Datum: the output shaft's shoulder, outward positive, in mm.

- Drives a rubber track of a small indoor robot.
- Shaft seat: 2.6 diameter, knurled, from 0 to 4.4, with a flat 0.45 deep along it.
- Track: a smooth band 1.5 thick and 9 wide, its middle at 2.0, to run at an outer radius of 12.5. Inside it has a guide rib 0.6 high, 2.6 wide at its root and 1.6 at its tip.
- Fixed parts behind: a boss of 8.5 diameter round the shaft up to −0.2, and a smaller one up to −0.5 that reaches radius 9.2.
- Nothing may stand out past the track's edge at 6.5.
- Loads: 26 N on the radius when someone presses on the robot, 48 mN·m peak, 433 rpm.
- Hair and crumbs; the outer side is seen.
- Two a robot: 200,000 a year.

A running radius of 12.5 mm less the 1.5 mm band gives a wheel of 22 mm. It is 8.4 mm wide, a little less than the track, so its edges stay covered.

The fixed bosses need the space behind, so the wheel is a dish. A 1.5 mm rim, hollow from behind, clears the outer boss by 0.2 mm or more, and a 1.2 mm web joins it to the hub. Thin, even walls also cool without sink marks on the tread.

Acetal is tough and takes a press fit. The D-shaped bore is 0.06 mm under the seat and uses all 4.4 mm of it, inside a 6.2 mm hub. The bore is blind, so hair can't reach the shaft's end and the outer face stays plain.

A groove 0.6 mm deep, 2.8 mm wide at its mouth, guides the track's rib. It is an undercut, so the mould opens in split jaws round the tread. The gate sits on the rim's hidden face.

The model, in CadQuery:

```python
"""Drive wheel, built along z, which points outward. The shaft's shoulder, the brief's datum, lies at z = 19 (HUB_X)."""

import cadquery as cq
import math

AXLE_Z = 12.5
TRACK_X = 21
TRACK_T = 1.5
WHEEL_R, WHEEL_W, RIM_T, DISH_DEPTH, HUB_CAP_D, HUB_CAP_SINK = AXLE_Z - TRACK_T, 8.4, 1.5, 2.5, 12, 0.5
WHEEL_X0, WHEEL_X1, WHEEL_WEB = TRACK_X - WHEEL_W / 2, TRACK_X + WHEEL_W / 2, 1.2
RIB_W, RIB_H = 2, 0.6  # guide rib inside the track
FLAT_DEPTH = 0.45
SHAFT_X1 = 23.4
WHEEL_SEAT_D = 2.6  # the shaft's knurled seat
PRESS = 0.06
LEAD_IN = 0.3
HUB_X = 19
HUB_D = 6.2


def turned(profile):
    """A solid of revolution about z through the corners (radius, z)."""
    return cq.Workplane("XZ").polyline(profile).close().revolve(360, (0, 0), (0, 1))


def d_bore(seat_d, depth):
    r = (seat_d - PRESS) / 2
    flat = r - FLAT_DEPTH
    half = math.sqrt(r**2 - flat**2)
    return (
        cq.Workplane("XY", origin=(0, 0, HUB_X))
        .moveTo(flat, -half)
        .lineTo(flat, half)
        .threePointArc((-r, 0), (flat, -half))
        .close()
        .extrude(depth)
    )


def lead_in(d, mouth):
    """The cone that chamfers the mouth of a hole along z."""
    tip, depth = d / 2 - 0.1, LEAD_IN + 0.1
    return turned([(0, mouth), (tip + depth, mouth), (tip, mouth + depth), (0, mouth + depth)])


def wheel_blank(hub_end):
    """A dished wheel with a raised hub cap, and a groove for the track's rib."""
    rim, cap, floor, top = WHEEL_R - RIM_T, HUB_CAP_D / 2, WHEEL_X1 - DISH_DEPTH, WHEEL_X1 - HUB_CAP_SINK
    groove = [(WHEEL_R, TRACK_X + RIB_W / 2 + 0.4), (WHEEL_R - RIB_H, TRACK_X + RIB_W / 2 - 0.1)]
    tread = [(WHEEL_R - 0.3, WHEEL_X1), (WHEEL_R, WHEEL_X1 - 0.8), *groove]
    tread += [(r, 2 * TRACK_X - x) for r, x in reversed(tread)]
    inside = [
        (rim, WHEEL_X0),
        (rim - 0.2, floor - WHEEL_WEB),
        (cap - WHEEL_WEB, floor - WHEEL_WEB),
        (cap - WHEEL_WEB - 0.2, hub_end),
        (HUB_D / 2 + 0.2, hub_end),
        (HUB_D / 2, HUB_X),
        (0, HUB_X),
    ]
    return turned([(0, top), (cap - 0.4, top), (cap - 0.1, top - 0.3), (cap, floor), (rim - 0.2, floor), (rim, WHEEL_X1), *tread, *inside])


wheel = (
    wheel_blank(SHAFT_X1)
    .cut(d_bore(WHEEL_SEAT_D, SHAFT_X1 - HUB_X))
    .cut(lead_in(WHEEL_SEAT_D - PRESS, HUB_X))
)

result = wheel
```
